A robot's shoulder drive lies fore and aft on a bracket that swings with the arm, and this cap covers drive and cables from the front. From the point where the drive's axis meets the arm's axis, the drive is 58 mm in diameter and reaches 31 mm forward, its cables loop out to 43 mm, the bracket's upright plate has its front face 32.5 mm behind and its 70 mm wide foot plate has its top 63.5 mm below; two screw holes come through the upright plate at ±27.5 mm, 53 mm below. The neighbouring link leaves a hollow of 41 mm radius round the drive's axis in which the cap must turn freely, only knocks load it, and 100 are needed a year, for left and right arms.

The cap turns inside a 41 mm hollow, so its upper part is a barrel of 38 mm radius round the drive's axis, with 3 mm to spare at any angle. With a 2 mm wall, 7 mm remain round the drive. The front reaches 48 mm, which leaves 3 mm beyond the cable loop.

Below, the barrel flows into a neck 70 mm wide that matches the foot plate and ends 0.5 mm above it. The cap is open at the back and at the bottom, so it slides on from the front over plugged cables.

Two bosses, 14 mm in diameter and 12 mm long, meet the upright plate. Tapping screws enter them from behind, and no screw shows at the front. A 3 mm hole goes through each side near the front.

The cap is symmetrical, so one shape serves both arms. Its blended form suits printing in PA12, and 100 a year would not repay a mould.

CAD program (build123d, mm):

```python
"""Shoulder cap."""

import math
from typing import NamedTuple
from build123d import *

TAPPING_PILOT = 2.3


class Ring(NamedTuple):
    bore: float
    od: float
    width: float


class Bolts(NamedTuple):
    size: float
    circle: float
    count: int


class Motor(NamedTuple):
    od: float
    stack: float
    length: float
    gap_d: float
    bore: float
    rim: float
    slots: int
    poles: int
    lead: float


PILOT = 1.5  # the flange enters its link so far
RUNNING_GAP = 1  # between a link and the bracket that holds its drive
NOSE_GAP = 3.5
STAGE_PLATE = 1.5
BEARING_NIP = 0.2


class Drive(NamedTuple):
    name: str
    od: float
    plate: float  # thickness of the bracket
    spigot: float
    seal: Ring
    bearing: Ring
    lip: float
    stages: tuple  # number and width of the planets, from the output
    sun: float  # pitch diameters
    ring: float
    motor: Motor
    rotor_bearing: Ring
    wall: float  # of the rotor hub and the bearing boss
    mount: Bolts
    output: Bolts
    carrier: Bolts
    ties: Bolts
    cover: Bolts
    dowel: float
    magnet: Ring  # of the rotor's encoder
    variant: str = ""  # another motor on the same gear

    motor_name = property(lambda d: d.variant or d.name)
    front = property(lambda d: -PILOT - RUNNING_GAP - d.plate)
    bearing_z = property(lambda d: d.front - d.lip - d.bearing.width)
    wall_z = property(lambda d: d.bearing_z - sum(width + STAGE_PLATE for _, width in d.stages) - 1)
    register = property(lambda d: 2 * d.ties.size)  # the motor housing's rim reaches so far over the ring gear, which centres it
    split_z = property(lambda d: d.wall_z + d.register)  # where the two housings seat on each other
    motor_z = property(lambda d: d.wall_z - 4 - d.motor.length / 2)  # middle of the stack
    hub_z = property(lambda d: d.motor_z - d.motor.stack / 2 - 3.5)
    rotor_bearing_z = property(lambda d: d.hub_z + 7)
    board_z = property(lambda d: d.motor_z - d.motor.length / 2 - 3)
    nose_z = property(lambda d: d.board_z + NOSE_GAP)  # end of hub and sun shaft
    stub_z = property(lambda d: d.bearing_z + d.carrier.size + BEARING_NIP)  # end of the flange, short of the carrier's hub
    orbit = property(lambda d: (d.sun + d.ring) / 2)
    drive_pin = property(lambda d: d.carrier.size + 1)
    planet_pin = property(lambda d: 2 * d.carrier.size - 2)
    sink_d = property(lambda d: d.motor.od - 13)
    board_d = property(lambda d: d.motor.od + 2)
    lead_r = property(lambda d: (d.motor.od + d.motor.gap_d) / 4 - 0.5)


SMALL = Drive("Small", 58, 5.5, 41, Ring(34, 38, 3), Ring(25, 41, 8), 2, ((6, 5), (6, 2), (3, 2)), 15, 34.5, Motor(50, 14, 22, 35, 26, 1.6, 18, 20, 1.4), Ring(10, 19, 5), 1.25,
              Bolts(3, 50, 6), Bolts(4, 26, 6), Bolts(3, 17, 3), Bolts(2, 53.5, 4), Bolts(2, 54, 4), 3, Ring(25, 29, 2.5))
SEAM = 0.5
ROLL_FLANGE = -40.5
YAW_FLANGE = -70
SHOULDER_R, SHOULDER_FRONT, SHOULDER_NECK_R = 38, 48, 35
LINK_T = 8
CUT = Mode.SUBTRACT
DOWN = (Align.CENTER, Align.CENTER, Align.MAX)
UP = (Align.CENTER, Align.CENTER, Align.MIN)
X, Y, Z = Vector(1, 0, 0), Vector(0, 1, 0), Vector(0, 0, 1)


def spot(point, out, x=None):
    """A place on a face: its z points out of the material."""
    return Plane(point, x_dir=x if x is not None else Z if abs(out.X) > 0.9 else X, z_dir=out).location


def under(z):
    """A place at height z that looks down."""
    return Pos(0, 0, z) * Rot(180, 0, 0)


def chain(arcs):
    """A face from corners (one point) and arcs (three points), joined by straight lines."""
    edges = []
    for arc, following in zip(arcs, arcs[1:] + arcs[:1]):
        if len(arc) == 3:
            edges.append(Edge.make_three_point_arc(*arc))
        if (following[0] - arc[-1]).length > 1e-6:
            edges.append(Edge.make_line(arc[-1], following[0]))
    return Face(Wire(edges))


def outline(corners):
    """A polygon of (u, v) or (u, v, corner radius)."""
    points, arcs = [Vector(c[0], c[1]) for c in corners], []
    for k, (corner, p) in enumerate(zip(corners, points)):
        if len(corner) == 2:
            arcs.append((p,))
            continue
        a, b = (points[k - 1] - p).normalized(), (points[(k + 1) % len(points)] - p).normalized()
        half = math.acos(a.dot(b)) / 2
        run, rise = corner[2] / math.tan(half), corner[2] / math.sin(half) - corner[2]
        arcs.append((p + a * run, p + (a + b).normalized() * rise, p + b * run))
    return chain(arcs)


def disc(d, u=0, v=0):
    return Face(Wire.make_circle(d / 2, Plane((u, v, 0))))


def prism(faces, axis, start, end, mode=Mode.ADD):
    """Extrudes outlines drawn in (y, z) along X, in (x, z) along Y, or in (x, y) along Z."""
    plane = Plane.YZ if axis is X else Plane.XZ if axis is Y else Plane.XY
    laid_out = [Pos(axis * min(start, end)) * (plane * f) for f in (faces if isinstance(faces, list) else [faces])]
    return extrude(laid_out, abs(end - start), dir=axis, mode=mode)


def drill(places, d, depth):
    with Locations(*places):
        Cylinder(d / 2, depth, align=DOWN, mode=CUT)


def boss(places, d, height):
    with Locations(*places):
        Cylinder(d / 2, height, align=UP)


def sunk(places, depth):
    return [p * Pos(0, 0, -depth) for p in places]


def flipped(places):
    return [p * under(0) for p in places]


SHOULDER_BACK = ROLL_FLANGE - SMALL.front
SHOULDER_FOOT = YAW_FLANGE - PILOT + LINK_T
SHOULDER_CAP_SCREWS = [spot((SHOULDER_BACK - 3, y, -53), -X) for y in (-27.5, 27.5)]


def joint_cap(r, front, back, neck_r, foot, crown):
    """A barrel along x that flows into a neck along -z, open toward its bracket."""
    def form(wall):
        barrel = Solid.revolve(outline([(back - wall, 0), (front - wall, 0), (front - wall, r - crown - wall, 2), (front - 2.4 * crown, r - wall, 4 * crown - 8), (back - wall, r - wall)]), 360, Axis.X)
        rows = [(0, front - 6, r - 0.6, 2.8 * crown), (0.45 * foot, (front + neck_r) / 2 - 3, (r + neck_r) / 2 - 0.5, 19 + crown), (foot - wall, neck_r, neck_r, neck_r - 0.5)]
        return barrel + Solid.make_loft([Pos(0, 0, z) * outline([(back - wall, wall - w), (x - wall, wall - w, c - wall), (x - wall, w - wall, c - wall), (back - wall, w - wall)]).outer_wire() for z, x, w, c in rows])
    return form(0), form(2)


skin, room = joint_cap(SHOULDER_R, SHOULDER_FRONT, SHOULDER_BACK, SHOULDER_NECK_R, SHOULDER_FOOT + SEAM, 9)
with BuildPart() as cap:
    add(skin)
    add(room, mode=CUT)
    boss(flipped(sunk(SHOULDER_CAP_SCREWS, 3)), 14, 12)
    drill(sunk(SHOULDER_CAP_SCREWS, 3), TAPPING_PILOT, 9)
    prism(disc(3, SHOULDER_FRONT - 6, 0), Y, -SHOULDER_R, SHOULDER_R, CUT)

result = cap.part
```
